This part closes the underside of a small RC servo and holds its control board. Datum: middle of the underside, x toward the lead, z up.

- Tubular case above: end face at z 3.3, outside 35.5 × 15 mm, inside 33.1 × 12.6, with 1.2 mm wide wall ribs at x 1.3 and 9.7.
- Motor: 12 mm across at x −9.2, rear at z 1.1.
- Board: 16 × 12.2 × 0.8 mm, centred at x 5.6, corners notched 2.8 × 0.9, top face at z 3.3. A foam pad 2.4 × 7.6 × 2.0 at x 7.2 pushes it up and needs about a third of squeeze.
- Soft strain relief at the +x end: neck 4.6 × 2.7 mm centred at z 2.1, to be squeezed 15 %; behind it a flange 5.8 wide and 1.0 thick.
- Four 1.6 mm screws at (±15.6, ±5.4), heads 3.0 × 1.33 mm, not to project.

Dry, dusty use. 50,000 a year.

The cover is a shallow tray with many small seats, so I mould it in glass-filled nylon with a 1.0 mm floor. Under the motor the floor is sunk 0.2 mm, which leaves 0.3 mm of air.

The tray has two steps. Ledges 0.2 mm below the board catch it in a knock. The pad stands on a raised seat at z 1.2, so it has 1.3 mm of height and is squeezed 35 %.

Five lips, 0.8 mm thick and 1.0 mm high, enter the case with 0.15 mm of play. Four stand on the long sides clear of the case's ribs, and also guide the board by its notched corners. The fifth is at the motor end, because the lead takes the other.

The lead's notch has its floor at z 1.0. Closed by the case at 3.3, it squeezes the 2.7 mm neck to 2.3. Corner notches 1.4 mm high take the screw heads, which end 0.07 mm inside the underside. I cut all four through the lips' buttresses too, at 1.7 mm radius about the screws. Left whole, the side lips' buttresses would fill the two at the lead end above z 1.0 as far as x 14.4, and the heads reach in to 14.1: those heads would catch by 0.3 mm and could project 0.33 mm. At the motor end the buttress would just touch the heads.

The model, in CadQuery:

```python
"""Bottom cover."""

import math
import cadquery as cq

LENGTH, WIDTH, CORNER_R = 35.5, 15.0, 1.0
SLEEVE_Z = 3.3
WALL, DRAFT = 1.0, 0.6
ROOT_R = 0.3  # inside corners of the mouldings
LIP, LIP_H, LIP_LEAD = 0.8, 1.0, 6  # the locating lips; LIP_LEAD in degrees
SLEEVE_PLAY = 0.15
SCREW_X, SCREW_Y = 15.6, 5.4
SCREW_SPOTS = [(sx * SCREW_X, sy * SCREW_Y) for sx in (-1, 1) for sy in (-1, 1)]
SCREW_CLEAR_D = 1.8
POST_R = 1.8
NOTCH_R, NOTCH_Z, BASE_EDGE_R = 1.7, 1.4, 0.5
WELL_DEPTH, LEDGE_PLAY, PAD_SEAT_H = 0.2, 0.2, 0.2  # under the motor, the board and its pad
SLEEVE_WALL = 1.2
RIB_XS = (1.3, 9.7)
SIDE_LIP_XS, SIDE_LIP_L, END_LIP_L = (-1.0, 12.2), 2.4, 5.0
POCKET_L, POCKET_W = LENGTH - 2 * SLEEVE_WALL, WIDTH - 2 * SLEEVE_WALL
FIRST_CENTRES, LAST_CENTRES = 6.4, 8.8
OUTPUT_X = 6.0
CENTRE_X = OUTPUT_X - LAST_CENTRES
MOTOR_X = CENTRE_X - FIRST_CENTRES
LEAD_IN = 0.3
MOTOR_D = 12.0
BOARD_X = 5.6
BOARD_T = 0.8
BOARD_Z = SLEEVE_Z - BOARD_T
PAD_X = BOARD_X + 1.6
PAD_L = 2.4
PAD_W = 7.6
NECK_W = 4.6
FLANGE_W = 5.8
FLANGE_T = 1.0
NOTCH_PLAY = 0.1


def level(z, facing=1):
    """A workplane at height z, facing up (1) or down (-1)."""
    return cq.Workplane(cq.Plane((0, 0, z), (1, 0, 0), (0, 0, facing)))


def bore(d, mouth, floor, lead=LEAD_IN):
    """The room of a hole from its mouth to its floor, with a lead-in."""
    way = math.copysign(lead, floor - mouth)
    outline = [(0, mouth), (d / 2 + lead, mouth), (d / 2, mouth + way), (d / 2, floor), (0, floor)]
    return cq.Workplane("XZ").polyline(outline).close().revolve(360, (0, 0, 0), (0, 1, 0))


def rounded_rect(length, width, r):
    return cq.Sketch().rect(length, width).vertices().fillet(r).reset()


def corner_bays(r):
    """A round bay about each case screw, open to its corner."""
    spots = [(x + math.copysign(2, x), y + math.copysign(2, y)) for x, y in SCREW_SPOTS]
    return cq.Sketch().push(spots).face(rounded_rect(2 * r + 4, 2 * r + 4, r)).reset()


def floor_outline(inset):
    """The outline of the lower tray, drawn in by the inset all round."""
    outline = (
        cq.Sketch()
        .rect(POCKET_L - 2 * inset, POCKET_W - 2 * inset)
        .face(corner_bays(NOTCH_R + 0.8 + inset), mode="s")
    )
    for lip_x, rib_x in zip(SIDE_LIP_XS, RIB_XS):
        outline = (
            outline.push([((lip_x + rib_x) / 2, side * POCKET_W / 2) for side in (-1, 1)])
            .rect(abs(lip_x - rib_x) + SIDE_LIP_L + 2 * inset, 2 * (LIP + SLEEVE_PLAY + inset), mode="s")
            .reset()
        )
    return outline.clean()


def tray(rim, floor):
    """The room of a moulded tray, with draft on its walls and a rounded floor."""
    inset = (rim - floor) * math.tan(math.radians(DRAFT))
    return (
        cq.Workplane("XY")
        .placeSketch(
            floor_outline(0).moved(cq.Location(cq.Vector(0, 0, rim))),
            floor_outline(inset).moved(cq.Location(cq.Vector(0, 0, floor))),
        )
        .loft(ruled=True)
        .faces("<Z")
        .edges()
        .fillet(ROOT_R)
    )


def sleeve_lips(ends):
    """The lips by which the cover enters the case above."""
    side_y = POCKET_W / 2 - SLEEVE_PLAY - LIP / 2
    end_x = POCKET_L / 2 - SLEEVE_PLAY - LIP / 2
    return (
        level(SLEEVE_Z)
        .pushPoints([(x, side * side_y) for x in SIDE_LIP_XS for side in (-1, 1)])
        .rect(SIDE_LIP_L, LIP)
        .extrude(LIP_H, taper=LIP_LEAD)
        .union(
            level(SLEEVE_Z)
            .pushPoints([(end * end_x, 0) for end in ends])
            .rect(LIP, END_LIP_L)
            .extrude(LIP_H, taper=LIP_LEAD)
        )
    )


def bottom_skin():
    return (
        level(SLEEVE_Z, facing=-1)
        .placeSketch(rounded_rect(LENGTH, WIDTH, CORNER_R))
        .extrude(SLEEVE_Z, taper=1.5)
        .faces("<Z")
        .edges()
        .fillet(BASE_EDGE_R)
    )


cover = bottom_skin()

# The tray, in two steps: the ledges of the lower one catch the board in a knock
pocket = cq.Sketch().rect(POCKET_L, POCKET_W).face(corner_bays(POST_R), mode="s")
cover = cover.cut(level(SLEEVE_Z).placeSketch(pocket).extrude(-BOARD_T - LEDGE_PLAY))
cover = cover.cut(tray(BOARD_Z - LEDGE_PLAY, WALL))
cover = cover.cut(level(WALL - WELL_DEPTH).center(MOTOR_X, 0).circle(MOTOR_D / 2).extrude(SLEEVE_Z))
cover = cover.union(level(WALL).center(PAD_X, 0).rect(PAD_L, PAD_W).extrude(PAD_SEAT_H))

# Lips, each on a buttress of the wall; the four side lips also lead the board to its place
side_buttresses = (
    level(WALL)
    .pushPoints([(x + math.copysign(WALL / 2, x), side * POCKET_W / 2) for x in SIDE_LIP_XS for side in (-1, 1)])
    .rect(SIDE_LIP_L + WALL, 2 * (LIP + SLEEVE_PLAY))
    .extrude(SLEEVE_Z - WALL)
)
end_buttress = (
    level(WALL)
    .center(-POCKET_L / 2, 0)
    .rect(2 * (LIP + SLEEVE_PLAY), 2 * (SCREW_Y - POST_R + ROOT_R))
    .extrude(SLEEVE_Z - WALL)
)
cover = cover.union(side_buttresses).union(end_buttress).union(sleeve_lips(ends=[-1]))

# Notches for the screw heads, cut after the buttresses, which would else fill them in part
cover = cover.cut(level(NOTCH_Z, facing=-1).placeSketch(corner_bays(NOTCH_R)).extrude(NOTCH_Z, taper=-1))

# Notch for the strain relief, with a flared mouth, and room for its flange
flank = [
    (NECK_W / 2, WALL),
    (NECK_W / 2 + NOTCH_PLAY, SLEEVE_Z - LEAD_IN),
    (NECK_W / 2 + NOTCH_PLAY + LEAD_IN, SLEEVE_Z),
]
cover = cover.cut(
    cq.Workplane("YZ")
    .workplane(offset=LENGTH / 2)
    .polyline(flank + [(-y, z) for y, z in flank[::-1]])
    .close()
    .extrude(-SLEEVE_WALL)
)
cover = cover.cut(
    level(WALL)
    .center(POCKET_L / 2 - FLANGE_T, 0)
    .rect(2 * FLANGE_T, FLANGE_W + 2 * NOTCH_PLAY)
    .extrude(SLEEVE_Z)
)

screw_hole = bore(SCREW_CLEAR_D, SLEEVE_Z, 0, 0.15)
for x, y in SCREW_SPOTS:
    cover = cover.cut(screw_hole.translate((x, y, 0)))

result = cover
```
